The upright bar on the opening side of a safe's door frame catches four round bolts of 25 mm and is buried in concrete on its outer side. Measured from the middle of its height, the bolts enter at ±33 and ±99 mm, with their axes 21 mm behind the bar's front face; they reach 19 mm past its inner face, and their noses, tapered by 4 mm a side, must draw in a door that stands 4 mm open. The clear opening is 370 mm high; at each end the bar meets a horizontal hollow bar 40 mm high and 50 mm deep, and a 2 mm sheet lining is welded to its back. A crowbar pulls the bolts forward with 12 kN each. We build 1,000 safes a year, one bar in each.

The bolts need room to end in, clear of the concrete, so a hollow bar serves as frame and pocket at once. I build it of S235, 40 x 50 mm outside, the size of the bars that it meets: a 50 x 8 mm flat is the inner wall, welded along both edges to a 3 mm channel, 32 x 50 mm, that forms the other three walls. The flat's outer edges are rounded to 5 mm, like the channel's corners, and the seams are ground flush. Both ends are mitred: 370 mm long inside, 450 mm outside. The cavity is 29 mm wide, and the bolts use 11 mm of it.

Four 34 mm holes are milled through the inner wall only. Their centres lie 25.5 mm behind the front face, so each front edge is at 8.5 mm, where a thrown bolt touches it. With the door 4 mm open, the front of the nose's tip lies at 21 - 4 - 8.5 = 8.5 mm too: at a plain hole it would have nothing to spare and might butt against the wall. So the mouth of each hole has a 2 mm chamfer at 45 degrees, which starts at 6.5 mm and gives the tip 2 mm to spare.

The crowbar sets the thickness of the inner wall. Plain 3 mm section would pass in bearing, with 12,000 / (25 x 3) = 160 MPa on average against S235's 235 MPa. But only 8.5 mm of wall stands in front of each hole: 12,000 / (2 x 8.5 x 3) = 235 MPa of shear, against about 136 MPa at yield. Hence the 8 mm flat. The chamfer takes 2 mm² from each sheared face and the rounded edge 5.4 mm², so the shear is 12,000 / (2 x (8.5 x 8 - 2 - 5.4)) = 99 MPa. Behind the chamfer the bolt bears on 6 mm of wall: 12,000 / (25 x 6) = 80 MPa on average. It first touches the wider hole on a line, so the edge will still dent there. The bar is painted after welding.

The model, in OpenSCAD:

```openscad
/*
Lock jamb, drawn lying along X, with x = 0 at the middle of its height.

The inner wall faces +Y, and the front face lies at z = -25.
STEP_Z, FRAME_Z, INNER_Z and SOCKET_Z count from the front of the safe.
*/

$fn = 96;
eps = 0.01;

HEIGHT = 500;
FRONT_T = 8;
BORDER = 38;
REBATE = 35;
STEP_W = 27;
OPEN_H = HEIGHT - 2 * BORDER;
CLEAR_H = OPEN_H - 2 * STEP_W;
// hollow section: its inside is the pocket of the bolts
FRAME_W = 40;
FRAME_D = 50;
FRAME_T = 3;
FRAME_R = 5;
STEP_Z = FRONT_T + REBATE;
FRAME_Z = STEP_Z + FRAME_D / 2;
SOCKET_D = 34;
SOCKET_T = 8;  // inner wall: a flat, welded to a channel of FRAME_T that forms the other three
SOCKET_LEAD = 2;  // chamfer that lets the bolts' noses in while the door stands 4 mm open
DOOR_Z = 6;
FACE_T = 5;
RIM_H = 20;
INNER_T = 8;
RIM_Z = DOOR_Z + FACE_T;
INNER_Z = RIM_Z + RIM_H + INNER_T;
BOLT_D = 25;
BOLT_Z = 25;
BOLT_PITCH = 66;  // on the opening edge
BOLT_YS = [for (i = [0:3]) BOLT_PITCH * (i - 1.5)];
SOCKET_Z = INNER_Z + BOLT_Z + (SOCKET_D - BOLT_D) / 2;  // a thrown side bolt bears on the front of its hole
clear = CLEAR_H;
sockets = BOLT_YS;
z = SOCKET_Z;

module bore() {
    w = FRAME_W - FRAME_T - SOCKET_T;
    d = FRAME_D - 2 * FRAME_T;
    r = FRAME_R - FRAME_T;
    translate([(FRAME_T - SOCKET_T) / 2, 0])
        hull() {
            // the channel's bends; the flat meets it square
            for (s = [-1, 1])
                translate([-w / 2 + r, s * (d / 2 - r)])
                    circle(r = r);
            translate([0, -d / 2])
                square([w / 2, d]);
        }
}

module tube() {
    rotate([90, 0, 90])
        linear_extrude(height = 2 * clear, center = true)
            difference() {
                offset(r = FRAME_R)
                    square([FRAME_W - 2 * FRAME_R, FRAME_D - 2 * FRAME_R], center = true);
                bore();
            }
}

// mitred ends, 45 degrees
half_l = clear / 2 + FRAME_W + 1;
half_w = FRAME_W / 2 + 1;

module mitre() {
    linear_extrude(height = 2 * FRAME_D, center = true)
        polygon([
            [-half_l, -half_w],
            [half_l, -half_w],
            [half_l - 2 * half_w, half_w],
            [-half_l + 2 * half_w, half_w]
        ]);
}

module holes() {
    for (x = sockets)
        translate([x, 0, z - FRAME_Z])
            rotate([-90, 0, 0]) {
                cylinder(h = FRAME_W, d = SOCKET_D);
                translate([0, 0, FRAME_W / 2 - SOCKET_LEAD])
                    cylinder(
                        h = SOCKET_LEAD + eps,
                        r1 = SOCKET_D / 2,
                        r2 = SOCKET_D / 2 + SOCKET_LEAD + eps
                    );
            }
}

difference() {
    intersection() {
        tube();
        mitre();
    }
    holes();
}
```
